To take the play out of a robot's roll drive, this loose half of a split gear is pushed by springs against the opposite tooth flanks from its fixed twin. It turns by a fraction of a degree on a 95.96 mm pilot, in a gap 6.1 mm wide between the twin and a shoulder, and meshes with a pinion of module 1 and 73 teeth at 100 mm centres; six springs, 7.5 mm thick, 14 mm long as fitted and pushing 76 N each, lie every 60° on a 54 mm radius, half sunk in the twin, which also has a 4 mm setting hole at 57.5 mm radius, 30° from a spring. It runs in grease, and 1,500 a year are wanted.

Centres of 100 mm with a 73-tooth pinion leave 127 teeth for this wheel. The springs give 6 × 76 N × 0.054 m = 24.6 N m, or about 390 N at the teeth. Over a 6 mm face that is roughly 140 MPa at the tooth root, which hardened 42CrMo4 carries easily.

The blank is turned from thick tube, since the bore takes up most of it. Then the pockets are milled, the teeth hobbed and induction hardened, and the 96 mm bore ground. At 6 mm thick it keeps 0.1 mm of end play.

Six pockets, 4 mm deep and 15 mm long, take half of each spring and leave a 2 mm floor. One end bears on the spring and the other stands clear. The ends are milled square so that the spring sits flat, which leaves just over 1 mm to the bore and nearly 3 mm to the tooth roots.

The hob is set from the 4 mm hole. A pin through it and the twin's hole holds both sets of teeth in line while the wheels slide onto the pinion.

The model, in FreeCAD:

```python
"""Scissor wheel."""

import math
import FreeCAD as App
import Part
from FreeCAD import Vector


def polar(radius, angle):
    return Vector(radius * math.cos(math.radians(angle)), radius * math.sin(math.radians(angle)), 0)


CENTRE = Vector(0, 0, 0)
AXIS = Vector(0, 0, 1)
LEAD_IN = 0.5
BACKLASH = 0.08
MODULE, TEETH, WIDTH = 1, 127, 6
SPRING_FITTED = 14
SPRING_R, SPRING_POCKET, SPRING_ANGLES = 54, 15, range(0, 360, 60)
SCISSOR_TURN = math.degrees(4 * BACKLASH / TEETH)
SCISSOR_PILOT = 96
SETTING_HOLE = polar(57.5, 30)


def slot(start, end, width, depth):
    along = (end - start).normalize() * (width / 2)
    across = Vector(-along.y, along.x, 0)
    edges = [
        Part.LineSegment(start - across, end - across),
        Part.Arc(end - across, end + along, end + across),
        Part.LineSegment(end + across, start + across),
        Part.Arc(start + across, start - along, start - across),
    ]
    return Part.Face(Part.Wire([e.toShape() for e in edges])).extrude(Vector(0, 0, depth))


def spring_pockets(hand, turn=0):
    """Half of each spring lies in each wheel; one end of the pocket bears on it, and the other stands clear."""
    middle, half = hand * (SPRING_POCKET - SPRING_FITTED) / 2, SPRING_POCKET / 2
    spot = lambda u, v: Vector(SPRING_R + u, middle + v, 0)
    pocket = slot(spot(0, 4.2 - half), spot(0, half - 4.2), 8, 4)
    ends = [slot(spot(-3.5, v), spot(3.5, v), 3, 4) for v in (1.5 - half, half - 1.5)]
    pocket = pocket.multiFuse(ends).removeSplitter()
    return [pocket.rotated(CENTRE, AXIS, angle - turn) for angle in SPRING_ANGLES]


def turned():
    """The ring, with a lead-in on each corner and its seam in a tooth gap."""
    outside, inside = MODULE * (TEETH + 2) / 2, SCISSOR_PILOT / 2
    points = [
        (outside - LEAD_IN, 0),
        (outside, LEAD_IN),
        (outside, WIDTH - LEAD_IN),
        (outside - LEAD_IN, WIDTH),
        (inside + LEAD_IN, WIDTH),
        (inside, WIDTH - LEAD_IN),
        (inside, LEAD_IN),
        (inside + LEAD_IN, 0),
    ]
    section = Part.Face(Part.makePolygon([Vector(r, 0, z) for r, z in points + points[:1]]))
    return section.revolve(CENTRE, AXIS, 360).rotated(CENTRE, AXIS, 180 / TEETH)


def tooth_gaps():
    """Gaps between involute teeth of 20 degrees, one of them on +X."""
    pitch = MODULE * TEETH / 2
    base, root, past = pitch * math.cos(math.radians(20)), pitch - 1.25 * MODULE, pitch + 1.1 * MODULE
    involute = lambda r: math.tan(math.acos(base / r)) - math.acos(base / r)
    half_gap = lambda r: math.degrees(math.pi / 2 / TEETH + BACKLASH / 2 / pitch - involute(pitch) + involute(r))
    radii = [root + (past - root) * part for part in (0, 0.15, 0.4, 0.7, 1)]
    flanks = []
    for hand in (-1, 1):
        flank = Part.BSplineCurve()
        flank.interpolate([polar(r, hand * half_gap(r)) for r in radii])
        flanks.append(flank.toShape())
    bottom, top = [Part.makeLine(polar(r, -half_gap(r)), polar(r, half_gap(r))) for r in (root, past)]
    gap = Part.Face(Part.Wire([flanks[0], top, flanks[1], bottom])).extrude(Vector(0, 0, WIDTH))
    return [gap.rotated(CENTRE, AXIS, 360 * (k + 0.5) / TEETH) for k in range(TEETH)]


piece = turned().cut(tooth_gaps())
setting_hole = Part.makeCylinder(2, 6.5, SETTING_HOLE)
result = piece.cut(spring_pockets(-1, SCISSOR_TURN) + [setting_hole])
Part.show(result)
```
